- Part that carries the reversible rubber insert on a vortex mixer's head; users unscrew it for washing.
- Datum: the hub's flat top, z 0, 22 mm across. Above it: M16 × 1.5 stud, 8.5 long; O-ring round it, 0.25 proud; screw head inside it, up to z 11.9.
- Insert: rim 64.4 across, 2.2 thick, centred at z 17.5, flipped by hand. One face is a dome, 62 across at the rim, 44 at 7.9 and 25 at 12 from mid-rim, with a cup 24 wide and 9 deep. The other has studs. Two opposite tabs, 12 wide, reaching 38 out, need finger room.
- The roof lies 1 to 6 below, outside a 32.5 opening. The head orbits at 1.5 radius and dips 2.5.
- Loads: 30 N, 25 off centre; 0.5 N m when tightened.
- Leaked samples must run out; 70% ethanol, 4 to 45 °C.
- Yearly need: 10,000.

The insert has to hold while the head shakes, yet come out by hand. Its 2.2 mm rim sits in a 2 mm groove, squeezed by 0.2 mm, under a lip that overhangs 1 mm a side. Two openings 31 mm wide leave 9.5 mm for fingers on each side of a tab. 

The dish follows the insert's dome. With the studs up, the rubber therefore rests on the dish, and a push 25 mm off centre isn't left to the rim alone. Six 10.5 mm windows let most leaked liquid and washing water out.

PA6 is tough, stands ethanol and is moulded, the dish about 2.3 mm thick. A straight core can't form the groove under the lip, so that is milled, and the M16 thread is tapped in the same set-up. It runs the stud's full 8.5 mm, open above for the screw head. The flat neck squeezes the O-ring, whose friction keeps the thread from loosening.

The part in CadQuery (millimetres):

```python
"""Cradle. Its groove squeezes the insert's rim by 0.2."""

import cadquery as cq

NECK_D = 22
RIBS = 8
THREAD_D, THREAD_PITCH, THREAD_L = 16, 1.5, 8.5  # the neck has room for no longer a thread; the hub's hollow stud would break before it strips
CRADLE_D = 72
RIM_Z = 17.5
LIP_TOP = 20.5
LIP_D, GROOVE_D, GROOVE_W = 62.6, 64.6, 2  # width of the groove
NOTCH_W, NOTCH_Y, WINDOW_D, WINDOW_R, WINDOWS = 31, 27, 10.5, 18.5, 6


def cradle_cuts():
    """The two openings for the insert's tabs, and the windows."""
    notches = (
        cq.Workplane("XY", origin=(0, NOTCH_Y + 8, RIM_Z - 9))
        .placeSketch(cq.Sketch().rect(NOTCH_W, 16).vertices().fillet(7.5))
        .extrude(15, taper=-1.5)
        .mirror("XZ", union=True)
    )
    windows = (
        cq.Workplane("XY", origin=(0, 0, 3))
        .polarArray(WINDOW_R, 90, 360, WINDOWS)
        .circle(WINDOW_D / 2)
        .extrude(10, taper=-1.5)
    )
    return notches.union(windows)


def cradle_moulding():
    r, neck, thread, lip, ledge = CRADLE_D / 2, NECK_D / 2, THREAD_D / 2, LIP_D / 2, RIM_Z - GROOVE_W / 2
    core = thread - THREAD_PITCH / 2
    body = (
        cq.Workplane("XZ")
        .moveTo(core + 0.08, THREAD_L)
        .lineTo(core, 0)
        .lineTo(neck, 0)
        .lineTo(neck + 0.1, 2.2)
        .threePointArc((22, 7), (r - 1.2, RIM_Z - 2.5))
        .radiusArc((r, RIM_Z), -3.3)
        .radiusArc((r - 3, LIP_TOP), -3.1)
        .lineTo(lip + 0.8, LIP_TOP)
        .radiusArc((lip, LIP_TOP - 0.9), -1)
        .lineTo(lip - 0.1, ledge)
        .threePointArc((22, 9.6), (neck, 4.8))
        .lineTo(thread + 2.05, 4.8)
        .lineTo(thread + 1.85, THREAD_L)
        .close()
        .revolve(360, (0, 0, 0), (0, 1, 0))
    )
    rib = cq.Solid.makeCone(1.1, 1.3, 3.8)
    ribs = (
        cq.Workplane("XY")
        .polarArray(neck - 0.3, 0, 360, RIBS)
        .eachpoint(lambda loc: rib.moved(loc))
    )
    return body.union(ribs).cut(cradle_cuts())


thread_bore = cq.Workplane("XY").circle(THREAD_D / 2).extrude(THREAD_L)  # tapped in the same set-up as the groove
groove = cq.Workplane("XY", origin=(0, 0, RIM_Z - GROOVE_W / 2)).circle(GROOVE_D / 2).extrude(GROOVE_W)

result = cradle_moulding().cut(thread_bore).cut(groove)
```
